We need the top of a small chuck that turns cans under a welding laser, 200 a year. Datum: the top of the spindle below, on the axis.

- **Spindle:** 140 mm disc with a recess 40 mm wide and 5 mm deep. Three M6 x 60 screws at 60°, 180° and 300° on a 55 mm circle tie both parts to the rotator; their heads seat at z = 20.5.
- **Can:** 54 to 74 mm across, standing at z = 27.
- **Two jaws, at 0° and 120°:** 20 mm wide, up to 73 mm from the axis. Each slides radially, must not twist, and is held by an M5 screw 50 mm out.
- **Clamp block, at 240°:** two M5 screws, 51 mm out and 22 mm apart.
- **Load:** 800 N from the clamp, 15 kg, 60 rpm.
- **Room:** 75 mm radius.

The beam and spatter must not get down into the hollow rotator.

The middle is left solid. A through bore would save a little weight, but would lead beam and spatter straight into the rotator.

It is turned from 6061-T6: a 39.95 mm spigot 4 mm long for the recess, a 70 mm hub, and a disc 140 mm across and 10 mm thick with its top at z = 27. Keeping the hub at 70 mm below the disc saves about 0.5 kg of turning mass.

The jaws lie in milled grooves 20.2 mm wide and 2 mm deep. These stop them twisting with 0.1 mm of play a side, while one screw each holds them down. The grooves run out to the rim, so the jaws can slide outwards for larger cans. Under them 8 mm of thread remains.

The screw heads sit 27.5 mm from the axis, where the can's wall stands, so they are sunk in counterbores 6.5 mm deep. They lie between the jaws and the clamp.

CAD program (build123d, mm):

```python
"""Face plate. Its middle is solid, so that neither beam nor spatter goes down the rotator's bore.
Here z runs from the rotator's top: the spindle's top, the brief's datum, is at z = 28."""

import math
from types import SimpleNamespace as Sizes
from build123d import *

def pm(half, middle=0):
    """The two values half to either side of middle."""
    return (middle - half, middle + half)


def grid(firsts, seconds):
    return [(a, b) for a in firsts for b in seconds]


def polar(circle, angles, centre=(0, 0)):
    return [(centre[0] + circle / 2 * math.cos(math.radians(a)), centre[1] + circle / 2 * math.sin(math.radians(a))) for a in angles]


CLEAR = {3: 3.4, 4: 4.5, 5: 5.5, 6: 6.6, 8: 9}  # ISO 273 medium
COUNTERBORE = {4: 8, 5: 10, 6: 11, 8: 15}
ROTATOR = Sizes(half=65, height=45, motor_x=-66, motor_z=76, ratio=10, screws=grid(pm(52), pm(52)), bore=40, circle=55, seal=(70, 90, 8))
TURNTABLE = Sizes(d=140, hub=70, disc=(18, 28), plate=(45, 55), spigot=4, bore=24, jaw_circle=100)
WORK = Sizes(d=60, wall=2, height=80)  # the can whose lid is welded in
JAW = Sizes(size=(36, 20, 8), nose=(7.5, 22), lead_in=3, slot=10, groove=2, angles=(0, 120))
SCREW_BLOCK = Sizes(size=(12, 36, 16), screws=grid([0], pm(11)))
THRUST = Sizes(angle=240, block=51, pad=(12, 7), length=32)  # the chuck's clamp screw
ADD, CUT = Mode.ADD, Mode.SUBTRACT
RIGHT = (1, 0, 0)
BACK = (0, 1, 0)
UP = (0, 0, 1)
ALONG = {"X": RIGHT, "Y": BACK, "Z": UP}


def plane(axis, at):
    return {"X": Plane.YZ.offset(at), "Y": Plane.XZ.offset(-at), "Z": Plane.XY.offset(at)}[axis]


def outline(points):
    """A face through corners (a, b), or (a, b, radius) where the corner is round."""
    corners, ends, edges = [Vector(p[0], p[1]) for p in points], [], []
    for k, (point, here) in enumerate(zip(points, corners)):
        if len(point) == 2:
            ends.append((here, here))
            continue
        back, on = (corners[k - 1] - here).normalized(), (corners[(k + 1) % len(corners)] - here).normalized()
        half, radius = math.radians(back.get_angle(on)) / 2, point[2]
        ends.append((here + back * (radius / math.tan(half)), here + on * (radius / math.tan(half))))
        edges.append(Edge.make_three_point_arc(ends[-1][0], here + (back + on).normalized() * (radius / math.sin(half) - radius), ends[-1][1]))
    edges += [Edge.make_line(a[1], b[0]) for a, b in zip(ends, ends[1:] + ends[:1]) if (a[1] - b[0]).length > 1e-6]
    return Face(Wire.combine(edges)[0])


def oblong(firsts, seconds, radius=0):
    points = [(firsts[0], seconds[0]), (firsts[1], seconds[0]), (firsts[1], seconds[1]), (firsts[0], seconds[1])]
    return [(*p, radius) for p in points] if radius else points


def rounds(axis, span, points, d, mode=ADD):
    with Locations(plane(axis, sum(span) / 2)), Locations(*points):
        Cylinder(d / 2, span[1] - span[0], mode=mode)


def holes(axis, span, points, d):
    rounds(axis, span, points, d, CUT)


def turned(profile, axis="Z", centre=(0, 0), mode=ADD):
    """Revolves corners (diameter, place along the axis)."""
    base = plane(axis, 0)
    origin = base.from_local_coords(centre)
    with BuildSketch(Plane(origin, x_dir=base.x_dir, z_dir=base.x_dir.cross(Vector(ALONG[axis])))) as sketch:
        add(outline([(p[0] / 2, *p[1:]) for p in profile]))
    revolve(sketch.sketch, Axis(origin, ALONG[axis]), mode=mode)


HUB_SCREWS = polar(ROTATOR.circle, (60, 180, 300))
JAW_SCREWS = polar(TURNTABLE.jaw_circle, JAW.angles)
THRUST_BLOCK = Rot(Z=THRUST.angle) * Pos(THRUST.block, 0, TURNTABLE.plate[1])


def screws_under(place):
    return [tuple((place * Pos(*p)).position)[:2] for p in SCREW_BLOCK.screws]


t = TURNTABLE
pilot, foot, (low, high) = ROTATOR.bore - 0.05, t.disc[1], t.plate
with BuildPart() as plate:
    turned([(0, foot - t.spigot), (pilot - 1, foot - t.spigot), (pilot, foot - t.spigot + 0.5), (pilot, foot), (t.hub - 2, foot), (t.hub, foot + 1),
            (t.hub, low), (t.d - 1, low), (t.d, low + 0.5), (t.d, high - 0.5), (t.d - 1, high), (0, high)])
    with BuildSketch(plane("Z", high)):
        with PolarLocations(0, len(JAW.angles), JAW.angles[0], JAW.angles[1] - JAW.angles[0], endpoint=True):
            add(outline(oblong((WORK.d / 2 - 8, t.d), pm(JAW.size[1] / 2 + 0.1), 4.5)))
    extrude(amount=-JAW.groove, mode=CUT)
    holes("Z", (foot, high), HUB_SCREWS, CLEAR[6])
    holes("Z", (high - 6.5, high), HUB_SCREWS, COUNTERBORE[6])
    holes("Z", (low, high), JAW_SCREWS + screws_under(THRUST_BLOCK), 5)

result = plate.part
```
